- Push button on the crown of a toy robot's head, pressed by small children.
- Datum: the underside of the clear light guide that surrounds it, on the button's upright axis.
- The guide's bore is 11.1 mm at the datum and narrows to 10.7 mm at 15.2 mm above it.
- The head's surface crosses the axis 15.1 mm above the datum. It is a sphere of about 57 mm radius whose top lies 3.5 mm to the rear. The button should follow it and stand slightly proud.
- A pin on the guide, 1.5 mm thick and 2.2 mm long, points down 7.6 mm to the robot's left. It is there to stop rotation.
- Below, a switch plunger of 3.5 mm diameter ends 1.3 mm under the datum. It needs 1.6 N and moves 0.25 mm. The switch body starts 2.8 mm under the datum.
- The button goes in from below and must not come out upward.

A switch that moves only 0.25 mm must not be held down by tolerances, so the cap rests on its plunger and has 0.35 mm of free rise before its flange meets the guide. That 12.6 mm flange also keeps the cap from being pulled out.

It is moulded in ABS, parted on top of the flange and gated at the flange's edge, where nobody sees the mark. The shaft tapers with the guide's bore and keeps about 0.16 mm all round. Its top follows the head's sphere 0.3 mm proud, with a 0.5 mm rounded edge for fingers.

Because the top is curved and sits off the sphere's summit, the cap has to stay clocked. A tongue on the flange reaches out to the guide's pin with a 1.9 mm hole. The inside is hollow to avoid sink marks, with a 1.5 mm top and walls of about 1.4 mm. A central stem presses the plunger. A solid round one, 2.6 mm at its tip, would be 3.0 mm thick where it meets the 1.5 mm top, twice as thick as the top itself, and would leave a sink mark in the middle of the button's face. So the stem is a cross of two ribs, 3.5 mm wide and 0.9 mm thick at the top, thinning to 0.6 mm at the tip. An ejector pin under the tip lets the air out of the ribs' deep slots in the mould.

The part in build123d (millimetres):

```python
"""Middle button. The brief's datum lies at z = GUIDE_Z; x points to the robot's left and y to its rear."""

import functools
import math
from build123d import *

DRAFT = 0.8
RIB_DRAFT = 0.55  # of the stem's thin ribs
OVERALL_H, BUTTON_PROUD = 153, 0.3
HEIGHT, BODY_R, TAPER = OVERALL_H - BUTTON_PROUD, 52.5, 1.8
DOME_R, CROWN_ANGLE = 46, 22
CREASE_Z = 33.5  # the widest line
BAND_HI = 48
BUTTON_Y = -3.5
BUTTON_D = 10.4
KEY_X = 7.6
BUTTON_PLAY = 0.35  # a cap lies on its switch and may rise so far
GUIDE_Z = 137.5
BUTTON_BOARD_TOP = 131.2


def sin(a):
    return math.sin(math.radians(a))


def cos(a):
    return math.cos(math.radians(a))


def tan(a):
    return math.tan(math.radians(a))


def polar(r, a, start=(0, 0)):
    return (start[0] + r * cos(a), start[1] + r * sin(a))


def wall_r(z):
    return BODY_R - (z - CREASE_Z) * tan(TAPER)


CROWN_MORE = (wall_r(HEIGHT - DOME_R) - DOME_R / cos(TAPER)) / (sin(CROWN_ANGLE) - (1 - cos(CROWN_ANGLE)) * tan(TAPER))
CROWN_CENTRE = (0, HEIGHT - DOME_R - CROWN_MORE)
DOME_CENTRE = polar(CROWN_MORE, 90 - CROWN_ANGLE, CROWN_CENTRE)
UP = (Align.CENTER, Align.CENTER, Align.MIN)
CUT = Mode.SUBTRACT


def frustum(z0, z1, d0, d1, mode=Mode.ADD):
    (z0, d0), (z1, d1) = sorted([(z0, d0), (z1, d1)])
    with Locations((0, 0, z0)):
        Cone(d0 / 2, d1 / 2, z1 - z0, align=UP, mode=mode)


def post(root, tip, d, mode=Mode.ADD):
    """A drafted boss or core pin, d across at its tip."""
    frustum(root, tip, d + 2 * abs(tip - root) * tan(DRAFT), d, mode)


@functools.cache
def skin(inset=0.0):
    """Body and head as one solid, from the waist band up."""
    r = DOME_R - inset
    with BuildPart() as solid:
        with BuildSketch(Plane.XZ):
            with BuildLine():
                Polyline((0, HEIGHT - inset), (0, BAND_HI), (wall_r(BAND_HI) - inset / cos(TAPER), BAND_HI), polar(r, TAPER, DOME_CENTRE))
                CenterArc(DOME_CENTRE, r, TAPER, 90 - CROWN_ANGLE - TAPER)
                CenterArc(CROWN_CENTRE, r + CROWN_MORE, 90 - CROWN_ANGLE, CROWN_ANGLE)
            make_face()
        revolve(axis=Axis.Z)
    return solid.part


x = 0

flange = GUIDE_Z - BUTTON_PLAY
with BuildPart() as room:
    post(flange - 1.2, HEIGHT, BUTTON_D - 2.8)
    for size in ((3.5, 0.9), (0.9, 3.5)):  # the stem that presses the switch: a cross, too thin to leave a sink mark
        with BuildSketch(Plane((0, 0, HEIGHT), x_dir=(1, 0, 0), z_dir=(0, 0, -1))):
            Rectangle(*size)
        extrude(amount=HEIGHT - BUTTON_BOARD_TOP - 5, taper=RIB_DRAFT, mode=CUT)
    add(Pos(-x, -BUTTON_Y) * skin(1.2), mode=Mode.INTERSECT)
with BuildPart() as cap:
    post(flange, HEIGHT + 1, BUTTON_D - 0.05)
    add(Pos(-x, -BUTTON_Y) * skin(-BUTTON_PROUD), mode=Mode.INTERSECT)
    fillet([e for e in cap.edges() if e.bounding_box().min.Z > GUIDE_Z + 2], 0.5)
    with BuildSketch(Plane.XY.offset(flange)):  # flange and key
        Circle(BUTTON_D / 2 + 1.1)
        with Locations((KEY_X / 2, 0)):
            SlotCenterToCenter(KEY_X, 4)
        with Locations((KEY_X, 0)):
            Circle(0.95, mode=CUT)
    extrude(amount=-1.2)
    add(room.part, mode=CUT)

result = cap.part
```
